Seals a plastic socket against the outside of an oil-filled transformer tank, round the hole that the socket passes through.

- Groove in the socket's flange: 64.6 mm inside diameter, 83.2 mm outside.
- Hard stops set the height from groove floor to tank wall at 3.6 mm. As they settle it may fall to 3.2 mm. Groove error and an uneven wall may raise it to 4.0 mm.
- The tank hole is 65 mm.
- Hot mineral oil inside, weather outside, for the transformer's life.
- It must seal at every one of those heights and never fill the groove completely.
- It travels on the socket and must not drop off before mounting.
- 100,000 a year.

Nitrile rubber suits mineral oil. A flat ring is enough, so one stroke of a steel-rule die cuts it from 5 mm sheet; the sheet's smooth faces do the sealing and the cut edges don't matter.

At 3.6 mm the ring is squeezed 28%. If the sheet is 0.25 mm thin and the gap 4.0 mm, 0.75 / 4.75 = 16% is left. With the stops settled to 3.2 mm it reaches 36%, or 2.05 / 5.25 = 39% if the sheet is 0.25 mm over, more than I would choose, but the price of keeping a seal at the other end.

Rubber keeps its volume, so the width follows from the groove's volume. At 5.6 mm wide the ring has 6.1 cm³ and fills 79% of the groove at 3.6 mm and 89% at 3.2 mm. Cut from sheet 0.25 mm over, it fills 93% at 3.2 mm. That is cold and dry. Nitrile can swell 10% in hot mineral oil and expand another 4% with the heat, and 93% × 1.10 × 1.04 = 106%, so a ring 5.6 mm wide can fill the groove completely. It must be cut 5.0 mm wide, with the same bore: the thick sheet then fills 82% at 3.2 mm, and 82% × 1.10 × 1.04 = 94% in hot oil. The squeeze stays the same.

The bore is 64 mm, so it stretches 1% over the groove's inner lip and stays on in transit.

CAD program (FreeCAD, mm):

```python
"""Gasket at its free size.

z is the depth behind the socket's mouth: the groove's floor is at SEAT_Z, and the tank wall lies toward +z.
"""

import FreeCAD as App
import Part
from FreeCAD import Vector

SEAT_Z = 30.1
GASKET_BORE, GASKET_W, GASKET_T = 64, 5.6, 5

seat = Vector(0, 0, SEAT_Z)
outer = Part.makeCylinder(GASKET_BORE / 2 + GASKET_W, GASKET_T, seat)
bore = Part.makeCylinder(GASKET_BORE / 2, GASKET_T, seat)
gasket = outer.cut(bore)

result = gasket
Part.show(result)
```
